The carrying handle of a surveying instrument has two pieces. The inner one is an arch with the finger grip; it is fixed to the frame and takes the 160 N lift. You design the outer one, which closes it and meets the palm.

Heights are from the frame's top, x from the middle. The inner arch's outer face is 71 mm from the middle at the foot, 63.5 at height 67.5, and 69 high at the middle. Along the middle its crown is open on top, in a trough 25 mm wide; the pads that the screws pass through stand in it and end at height 61. Front and back it is 30.3 mm from the centre plane at the foot and leans in 11.6 degrees; your part continues those faces. Each leg has a window, seen from the side, about 31 mm wide at height 9 and 11 wide at 55. It must stay open. A collar round it stands out from the leg as far as the inside of your end wall, so keep that space clear.

Two 2.9 mm tapping screws come up at x = ±29.5, tips at 68.5. Side covers lie below, level with the frame's top. The carrying case leaves 76 mm of height.

-30 to +50 °C, knocks. 1,000 a year.

The lift goes through the inner arch, so this piece has to resist palm pressure and knocks, also in frost. I mould it in PA6-GF30, a tough, stiff nylon, with a 2.5 mm wall.

It is a hollow arch that fits over the inner one: 93.5 mm from the middle at the foot, rising to about 75 mm at the crown. Its front and back continue the 11.6 degree lean, and the long edges are rounded by 3 mm for the hand. The lower edge starts 0.3 mm above the frame's top, so it never rests on the side covers.

Two bosses hang from the crown, with 2.3 mm pilot holes. They start at height 61, which gives the screws 7.5 mm of hold. No screw shows from above.

The side windows run across the mould's opening direction, so slides form them. Their outer rims are rounded by 1 mm.

The model, in build123d:

```python
"""Handle shell. Heights are from the instrument's underside; the frame's top is at z = 344."""

import functools
import math
from build123d import *

DRAFT = 1  # degrees, for the mould
SIDES = (1, -1)


def slope(angle):
    return math.tan(math.radians(angle))


def level(z):
    return Plane.XY.offset(z)


def across(x):
    """The plane of (y, z) at x."""
    return Plane.YZ.offset(x)


def facing(y):
    """The plane of (x, z) at y; its normal points to -y."""
    return Plane.XZ.offset(-y)


def mirrored(half):
    """The corners of a symmetric outline from those of its right half."""
    return [*half, *((-p[0], *p[1:]) for p in reversed(half) if p[0])]


def oblong(u0, u1, v0, v1, radius=0):
    return [(u0, v0, radius), (u1, v0, radius), (u1, v1, radius), (u0, v1, radius)]


def corners_of(points):
    """Each corner with the unit vectors toward its neighbours, and its radius."""
    spots = [Vector(p[0], p[1]) for p in points]
    for k, p in enumerate(points):
        yield spots[k], (spots[k - 1] - spots[k]).normalized(), (spots[(k + 1) % len(spots)] - spots[k]).normalized(), p[2] if len(p) > 2 else 0


def outline(points, plane=Plane.XY):
    """A face through corners (u, v). A third number rounds that corner or, if negative, chamfers it."""
    runs = []
    for at, back, on, radius in corners_of(points):
        half = math.radians(back.get_angle(on)) / 2
        leg = radius / math.tan(half) if radius > 0 else -radius
        middle = at + (back + on).normalized() * (radius / math.sin(half) - radius) if radius > 0 else None
        runs.append((at + back * leg, middle, at + on * leg))
    edges = []
    for (start, middle, end), following in zip(runs, runs[1:] + runs[:1]):
        if (end - start).length > 1e-6:
            edges.append(Edge.make_line(start, end) if middle is None else Edge.make_three_point_arc(start, middle, end))
        if (following[0] - end).length > 1e-6:
            edges.append(Edge.make_line(end, following[0]))
    return Face(Wire(edges)).moved(plane.location)


def inset(points, by):
    """The corners of an anticlockwise outline moved inward; outward if negative."""
    moved = []
    for at, back, on, radius in corners_of(points):
        first, second = Vector(back.Y, -back.X), Vector(-on.Y, on.X)
        to = at + (first + second) * (by / (1 + first.dot(second)))
        moved.append((to.X, to.Y, max(radius - math.copysign(1, on.cross(back).Z) * by, 0.3) if radius > 0 else radius))
    return moved


def prism(points, plane, length, draft=0):
    """An anticlockwise outline raised from its plane, narrowing by the draft."""
    with BuildPart() as raised:
        if draft:
            loft([outline(points, plane), outline(inset(points, abs(length) * slope(draft)), plane.offset(length))], ruled=True)
        else:
            extrude(outline(points, plane), length, dir=plane.z_dir)
    return raised.part


def peg(plane, spots, d, length, draft=0, mode=Mode.ADD):
    """Round bosses, or holes with mode SUBTRACT, from a plane; d is the diameter at the plane."""
    tip, start = d / 2 - abs(length) * slope(draft), plane if length > 0 else Plane(plane.origin, plane.x_dir, -plane.z_dir)
    places = [Plane(plane.from_local_coords(spot), start.x_dir, start.z_dir) for spot in spots]
    add([Solid.make_cone(d / 2, tip, abs(length), place) if draft else Solid.make_cylinder(d / 2, abs(length), place) for place in places], mode=mode)


def drill(plane, spots, d, depth, draft=0):
    peg(plane, spots, d, depth, draft, Mode.SUBTRACT)


FRAME_Z = (86, 344)
HANDLE_FRONT = [(93.5, FRAME_Z[1]), (76.3, 417.5, 15), (0, 420, 1100)]
HANDLE_DEPTH, HANDLE_TAPER, HANDLE_WALL, HANDLE_EDGE, HANDLE_BLEND = 30.3, 11.6, 2.5, 3, 1
ARCH = [(71, FRAME_Z[1] - 4), (63.5, 411.5, 10), (0, 413, 1400)]  # seam of shell and grip
FOOT_TOP, GRIP_Z = 352.5, 400
HANDLE_NOTCH = oblong(-1, 1, FRAME_Z[1] - 1, FRAME_Z[1] + 1.3, 0.6)  # in the middle of each end's lower edge
TUNNEL = mirrored([(15.9, FOOT_TOP + 0.5, 2.5), (5.5, GRIP_Z - 1, 3)])
GRIP_SCREWS, GRIP_SEAT_Z = [(side * 29.5, 0) for side in SIDES], GRIP_Z + 3


@functools.cache
def handle_skin(wall=0):
    low = FRAME_Z[1] - 5
    with BuildPart() as skin:
        add(prism(inset(mirrored([(HANDLE_FRONT[0][0] + 1.1, low), *HANDLE_FRONT[1:]]), wall), facing(40), 80))
        add(prism(inset(mirrored([(HANDLE_DEPTH - (z - FRAME_Z[1]) * slope(HANDLE_TAPER), z) for z in (low, 430)]), wall), across(-100), 200), mode=Mode.INTERSECT)
        fillet([e for e in skin.edges() if abs(e.center().Y) > 8 and e.center().Z > FRAME_Z[1]], max(HANDLE_EDGE - wall, 0.8))
        split(bisect_by=level(FRAME_Z[1] - bool(wall)))
    return skin.part


def arch(shrink=0):
    return prism(inset(mirrored(ARCH), shrink), facing(40), 80)


def tunnel(side, grow=0, start=43):
    """The window through one leg. It widens outward, for the slide's draft."""
    return prism(inset(TUNNEL, 0.3 - grow), across(side * start), side * (120 - start), 0.5 if grow else -0.5)


def handle_notches(grow=0):
    return prism(inset(HANDLE_NOTCH, -grow), across(-100), 200)


with BuildPart() as shell:
    add(handle_skin())
    split(bisect_by=level(FRAME_Z[1] + 0.3))
    with BuildPart(mode=Mode.SUBTRACT):
        add(handle_skin(HANDLE_WALL))
        drill(level(GRIP_SEAT_Z + 2), GRIP_SCREWS, 6, 14, -DRAFT)
    add([arch() - prism(oblong(-90, 90, -9, 9), level(GRIP_Z), 20), tunnel(1), tunnel(-1), handle_notches()], mode=Mode.SUBTRACT)
    fillet([e for f in shell.faces() if abs(f.center().X) > 80 and f.normal_at().X * f.center().X > 0 for mouth in f.inner_wires() for e in mouth.edges()], HANDLE_BLEND)
    drill(level(GRIP_SEAT_Z + 2), GRIP_SCREWS, 2.3, 9.5, 0.3)

result = shell.part
```
